- Keeps a small roller on its stub, inside a pool cleaner, for the life of the product.
- The stub is glass-filled polypropylene, 7.8 mm across at its end, with a blind hole 3.975 mm in diameter and 7.5 deep.
- The roller has an 8.3 mm bore and a hub about 12 mm across. It turns 0.2 mm behind the stub's end and may push outward with up to 10 N.
- A fixed wall stands 3.4 mm from the stub's end.
- Chlorinated or salt water; nobody will service this joint.
- Each cleaner needs four, so 80,000 a year.

A head must overlap the roller's 8.3 mm bore and still leave room to the wall. At 11 mm across it covers 1.35 mm all round. At 1.4 mm thick it leaves 2 mm to the wall.

The shank is 4 mm in diameter and 7 mm long. It presses into the 3.975 mm hole and stops 0.5 mm short of its bottom, so the head always seats on the stub and sets the roller's end play. A knurl on the shank grips the plastic, and no thread is needed for 10 N. A plain shank would be only 0.025 mm over the hole, less than a moulded hole may vary, so the pin could work 2 mm out, until its head grinds on the wall. The knurl is straight, rolled on after heading, with 24 ridges, 4.15 mm across its crests and 5 mm long, from 1 mm below the head. Even in a hole 0.05 mm too wide, the crests stand 0.06 mm into the plastic all round. The ridges, each 0.22 mm wide there, then bear on 26 mm2, so at a friction of 0.2 a pressure of 2 MPa holds the 10 N, a small part of that at which this plastic yields. The tip is chamfered to start straight.

Grade 316 stands salt and chlorine. Heading from wire suits 80,000 simple pins, as turning would cut most of an 11 mm bar away. The head is nearly three times as wide as the shank, so it is formed in several blows.

The model, in build123d:

```python
"""Roller pin. z = 0 is the underside of its head, which seats on the stub's end; the shank points down. The knurl is drawn as ridges on a plain shank."""

import math
from build123d import *

ROLLER_PIN = 4
ROLLER_PIN_L = 7
ROLLER_PIN_HEAD = 11
KNURL_D = 4.15  # across the crests; the hole is 3.975
KNURL_L = 5
KNURL_FROM = 1  # below the head
RIDGES = 24
FRONT = Plane.XZ  # sketches in (x, z), extruded along -y


def outline(points, inset=0.0):
    """A closed outline through corners (u, v) or (u, v, radius), anticlockwise, moved inward by inset."""
    ends = []
    for before, corner, after in zip([points[-1], *points], points, [*points[1:], points[0]]):
        p = Vector(corner[:2])
        a, b = (p - Vector(before[:2])).normalized(), (Vector(after[:2]) - p).normalized()
        turn = math.atan2(a.cross(b).Z, a.dot(b))
        inward = Vector(-a.Y - b.Y, a.X + b.X).normalized()
        p += inward * (inset / math.cos(turn / 2))
        r = max(corner[2] - math.copysign(1, turn) * inset, 0.2) if len(corner) > 2 and corner[2] else 0
        reach = r * abs(math.tan(turn / 2))
        ends.append((p - a * reach, p + inward * math.copysign(r / math.cos(turn / 2) - r, turn), p + b * reach, r))
    edges = []
    for (start, middle, end, r), following in zip(ends, [*ends[1:], ends[0]]):
        edges += [Edge.make_three_point_arc(start, middle, end)] if r else []
        edges.append(Edge.make_line(end, following[0]))
    return Wire(edges)


def turned(points, mode=Mode.ADD, at=(0, 0)):
    """A ring or hub from its section (radius, z), anticlockwise."""
    add(Pos(*at) * Solid.revolve(Face(FRONT.location * outline(points)), 360, Axis.Z), mode=mode)


ROLLER_PIN_SECTION = [(0, -ROLLER_PIN_L), (ROLLER_PIN / 2 - 0.4, -ROLLER_PIN_L), (ROLLER_PIN / 2, 0.7 - ROLLER_PIN_L), (ROLLER_PIN / 2, 0), (ROLLER_PIN_HEAD / 2, 0), (ROLLER_PIN_HEAD / 2, 1.4), (0, 1.4)]

with BuildPart() as pin:
    turned(ROLLER_PIN_SECTION)
    # Straight knurl, rolled on after heading: a star whose crests stand out of the shank and whose feet lie within it
    radii = [KNURL_D / 2, ROLLER_PIN - KNURL_D / 2] * RIDGES
    star = outline([(r * math.cos(math.pi * k / RIDGES), r * math.sin(math.pi * k / RIDGES)) for k, r in enumerate(radii)])
    add(Pos(0, 0, -KNURL_FROM - KNURL_L) * Solid.extrude(Face(star), (0, 0, KNURL_L)))

result = pin.part
```
